Three of these hold the thin cover of a toy quadcopter down on its posts, so 300,000 are needed a year, and the owner pulls them off by finger to reach the wiring. Measured from the cover's upper face, each post is 2.4 mm across and stands 5.5 mm high, the hole round it in the cover is 3 mm, and the flat seat is at least 5 mm across. In a hard landing the 2 g cover pulls on each with about 0.7 N, outdoors and in the wet.

It has to grip a smooth post, let go to a finger and be pushed on again many times, which asks for something elastic. I mould it in TPE, which needs no curing and so suits a cheap piece in this number.

The bore is 2.1 mm on a 2.4 mm post, a stretch of 14%. The outside is 4.6 mm as moulded and swells to about 4.75 mm on the post, which leaves just over 0.1 mm to the edge of a 5 mm seat while the cover is centred. It covers the rim of the 3 mm hole by nearly 0.9 mm. If the cover has slid fully to one side, by 0.3 mm, the collar overhangs such a seat by nearly 0.2 mm, but still covers the hole's rim by nearly 0.6 mm where it covers least.

At 3 mm high it leaves 2.5 mm of post standing clear, so one can see that it is fully down. A 0.3 mm bevel at the bore's lower end starts it on the post. The outside narrows slightly upward, for release from the mould, and its top edge is bevelled. The pull-off force is to be tested wet.

CAD program (build123d, mm):

```python
"""Post collar."""

from build123d import *

COLLAR_D, COLLAR_H, COLLAR_BORE = 4.6, 3, 2.1

bore, r = COLLAR_BORE / 2, COLLAR_D / 2
with BuildPart() as collar:
    with BuildSketch(Plane.XZ):
        Polygon((bore + 0.3, 0), (r, 0), (r - 0.1, COLLAR_H - 0.5), (r - 0.5, COLLAR_H), (bore, COLLAR_H), (bore, 0.3), align=None)
    revolve(axis=Axis.Z)

result = collar.part
```
